- Carries a rope pulley on the output of a robot's knee drive.
- Datum: the drive's output face; distances run away from the drive.
- Output: 40 mm register bore, six M5 threads on a 52 mm circle, and on the same circle two 6 mm pins, 3 mm proud, midway between screws.
- Pulley: 25 mm bore, fills 11 to 21 mm. Four countersunk M4 screws and two 5 mm dowels hold it on a 37 mm circle; the dowels line up with the pins, and the screws stand 60 degrees either side of them.
- Ball bearing 6904 (20 x 37 x 9 mm) in the thigh, from 22 to 31 mm; its outer ring can slide.
- The drive's own bearing is centred at -6.5 mm.
- Peak torque 95 N m; rope pull 2.9 kN at 16 mm.
- The opening round the output is 94 mm wide.
- Yearly need: 60.

With the pulley overhung, the rope's pull would load the drive's bearing with 2.9 kN x 22.5 mm = 65 N m. So the hub runs on through the pulley to a journal in the 6904. The pull is then shared: about 2.0 kN outboard and 0.9 kN at the drive.

It is a stepped turned piece in 7075: a 40 mm register, a 66 mm flange 7 mm thick, a 46 mm body up to the pulley's face at 11 mm, a 25 mm spigot and the 20 mm journal, with a 14 mm bore throughout. Bending at the journal's shoulder is only about 15 MPa.

Torque comes in through the two pins: 95 / (2 x 0.026) = 1.8 kN each, 100 MPa on 6 x 3 mm.

The M5 heads sit at 26 mm radius, where they would foul the 46 mm body. Six scallops, 12.5 mm across, make room for heads and key. The M4 holes and the dowel holes stand between them.

The part in build123d (millimetres):

```python
"""Sheave hub."""

import math
from functools import cache
from types import SimpleNamespace as Sizes
from build123d import *

SLIP = 0.05
SNUG = 0.01
LEAD_IN = 0.5
EDGE = 0.3
CLEAR = {2.5: 2.9, 3: 3.4, 4: 4.5, 5: 5.5}  # ISO 273 medium
SUNK_HEAD = 2.24  # ISO 10642, times the thread
BALL_BEARINGS = {"6800": (10, 19, 5, 12.9), "6801": (12, 21, 5, 14.9), "6802": (15, 24, 5, 17.9), "6804": (20, 32, 7, 23.8),  # bore, outside, width, inner ring
                 "6904": (20, 37, 9, 25.5), "6905": (25, 42, 9, 30.5)}
DOWELS = {"Dowel": (5, 12), "Stop dowel": (6, 12), "Long dowel": (3, 20), "Key dowel": (4, 12), "Ring dowel": (4, 8)}  # ISO 2338 m6; each is set with retaining compound in the piece that it is pressed into


def gearing(module, ring_teeth, sun_teeth):
    """Two planetary stages in one ring: the pitch diameters of ring and suns, and the ratio."""
    return {"gear_bore": module * ring_teeth, "suns": [module * teeth for teeth in sun_teeth], "ratio": round(math.prod(1 + ring_teeth / teeth for teeth in sun_teeth), 2)}


HIP = Sizes(name="Hip", gears="Stance", large=True, d=132, length=57, cover=22, nose_d=100, nose=15, bolt_circle=124, bolts=8, bolt=4, tie_circle=126, closers=(),
            roller=(80, 91), rollers=1, face=2, flange_bore=40, out_circle=52, out=5, pin=6, carrier=10,
            gear_d=115, step=20, gear_start=17.5, gear_end=32,
            **gearing(module=0.8, ring_teeth=108, sun_teeth=(24, 24)), planet_gap=0.5, planet_width=6.5, rim=2.5,
            shield_d=118, shield=1.6, boss=13, bearing="6802", shaft_bore=7, grip=0.04, hub_nose=2, rotor_key=(4, 6, 2.5, 1.8),
            stator=(120, 96), stack=10, coils=24, lead=2.2, rotor_bore=87, board_d=84, board_circle=70, socket=(31, 48, 18.5), plug=(13, 12), rated=40.5, peak=85, speed=600)
KNEE_NOSE = 2
HUB_OUT = 16
SLOT_HALF = 9.5
PULLEY_D, PULLEY, ROPE, ROPE_PITCH, GROOVE, PULLEY_CIRCLE, (DOWEL, DOWEL_LENGTH) = 66, 10, 2.5, 3, 2.7, 37, DOWELS["Dowel"]  # three steel ropes side by side, on 26 times their diameter
TONGUE = (-SLOT_HALF + 0.5 + PULLEY, SLOT_HALF - 0.5)
KNEE_BEARING = "6905"
SHEAVE_BEARING = "6904"
SHEAVE_BEARING_Z = -10
HEAD_ROOM = 12.5
LINK = 7


def polar(r, angle, centre=(0, 0)):
    return centre[0] + r * math.cos(math.radians(angle)), centre[1] + r * math.sin(math.radians(angle))


def circle_of(count, d, start=0, centre=(0, 0)):
    return [polar(d / 2, start + k * 360 / count, centre) for k in range(count)]


def turning(corners):
    return math.copysign(1, sum(a[0] * b[1] - a[1] * b[0] for a, b in zip(corners, [*corners[1:], corners[0]])))


def outline(corners, r=0):
    """A polygon of corners (x, y) or (x, y, radius); r rounds those without a radius."""
    corners = list(corners)[::int(turning(corners))]
    with BuildSketch() as sketch:
        Polygon(*[c[:2] for c in corners], align=None)
        for c in corners:
            if radius := c[2] if len(c) > 2 else r:
                fillet(sketch.vertices().sort_by_distance((*c[:2], 0))[0], radius)
    return sketch.sketch


def disc(d, centre=(0, 0), bore=0):
    with BuildSketch() as sketch:
        with Locations(centre):
            Circle(d / 2)
            if bore:
                Circle(bore / 2, mode=Mode.SUBTRACT)
    return sketch.sketch


def merged(parts, less=(), within=None, r=0, where=lambda v: True):
    """Sketches joined and trimmed; r rounds the sharp corners that are left."""
    with BuildSketch() as sketch:
        for part in parts:
            add(part)
        for part in less:
            add(part, mode=Mode.SUBTRACT)
        if within:
            add(within, mode=Mode.INTERSECT)
        if r:
            fillet([v for v in sketch.vertices() if where(v) and is_sharp(v, sketch.edges())], r)
    return sketch.sketch


def is_sharp(vertex, edges):
    a, b = [e % end for e in edges for end in (0, 1) if (e @ end - Vector(vertex)).length < 1e-4][:2]
    return abs(a.dot(b)) < 0.999


def broken(profile):
    """A turned section of (diameter, z) or (diameter, z, chamfer) as points (radius, z), with its square outer edges chamfered."""
    points, way, out = [Vector(p[0] / 2, p[1]) for p in profile], turning(profile), []
    for given, a, b, c in zip(profile, [points[-1], *points], points, [*points[1:], points[0]]):
        u, v = (a - b).normalized(), (c - b).normalized()
        size = given[2] if len(given) > 2 else min(EDGE, (a - b).length / 3, (c - b).length / 3)
        out += [b + u * size, b + v * size] if size and b.X and v.cross(u).Z * way > 0.99 else [b]
    return [(round(p.X, 4), round(p.Y, 4)) for p in out]


def section(profile):
    return Plane.XZ * outline(broken(profile))


UP = (0, 0, 1)
DOWN = (0, 0, -1)


def boss(sketch, start, end, plane=Plane.XY, mode=Mode.ADD):
    extrude(plane.offset(start) * sketch, end - start, dir=plane.z_dir, mode=mode)


def pocket(sketch, start, end, plane=Plane.XY):
    boss(sketch, start, end, plane, Mode.SUBTRACT)


def spots(points, level, out=UP):
    """Places on a face that looks toward out, at that coordinate; the points give the two other coordinates in order."""
    k = [abs(v) for v in out].index(1)
    return [Plane((*p[:k], level, *p[k:2]), z_dir=out).location for p in points]


def hole(places, *steps):
    """A stepped hole at each place: (diameter, depth) along its wall, from the mouth inward."""
    wall = outline([(0, 0), *[(d / 2, -depth) for d, depth in steps], (0, -steps[-1][1])])
    cutter = Solid.revolve((Plane.XZ * wall).face(), 360, Axis.Z)
    with Locations(*places):
        add(cutter, mode=Mode.SUBTRACT)


def drill(places, d, depth):
    hole(places, (d, 0), (d, depth))


def countersink(places, m, depth):
    hole(places, (SUNK_HEAD * m, 0), (CLEAR[m], (SUNK_HEAD * m - CLEAR[m]) / 2), (CLEAR[m], depth))


def out_screws(size):
    return circle_of(6, size.out_circle, 30)


def out_pins(size):
    return circle_of(2, size.out_circle)


def pulley_screws(turn=0):
    return [polar(PULLEY_CIRCLE / 2, turn + a) for a in (30, 150, 210, 330)]


def pulley_dowels(turn=0):
    return circle_of(2, PULLEY_CIRCLE, turn + 90)


KNEE_DRIVE_Z = HUB_OUT - KNEE_NOSE
SHEAVE_HUB, SHEAVE_TURN = KNEE_DRIVE_Z - HIP.face - TONGUE[0], 90
SHEAVE_JOURNAL = KNEE_DRIVE_Z - HIP.face - SHEAVE_BEARING_Z


def sheave_hub_profile():
    pilot, (journal, _, width, _), body = BALL_BEARINGS[KNEE_BEARING][0] - SLIP, BALL_BEARINGS[SHEAVE_BEARING], PULLEY_CIRCLE + 9
    return [(14, -1.5), (HIP.flange_bore - SLIP, -1.5, LEAD_IN), (HIP.flange_bore - SLIP, 0), (66, 0), (66, LINK), (body, LINK), (body, SHEAVE_HUB), (pilot, SHEAVE_HUB),
            (pilot, SHEAVE_JOURNAL, LEAD_IN), (journal + SNUG / 2, SHEAVE_JOURNAL), (journal + SNUG / 2, SHEAVE_JOURNAL + width, LEAD_IN), (14, SHEAVE_JOURNAL + width)]


@cache
def make_sheave_hub():
    """Carries the upper pulley between the knee drive's output and a ball bearing in the thigh"""
    with BuildPart() as hub:
        revolve(section(sheave_hub_profile()), Axis.Z)
        pocket(merged([disc(HEAD_ROOM, c) for c in out_screws(HIP)]), LINK, SHEAVE_HUB)
        countersink(spots(out_screws(HIP), LINK), HIP.out, LINK)
        drill(spots(out_pins(HIP), 0, DOWN), HIP.pin, LINK)
        drill(spots(pulley_screws(SHEAVE_TURN), SHEAVE_HUB), 4, SHEAVE_HUB + 1.5)
        drill(spots(pulley_dowels(SHEAVE_TURN), SHEAVE_HUB), DOWEL, 7)
    return hub.part


result = make_sheave_hub()
```
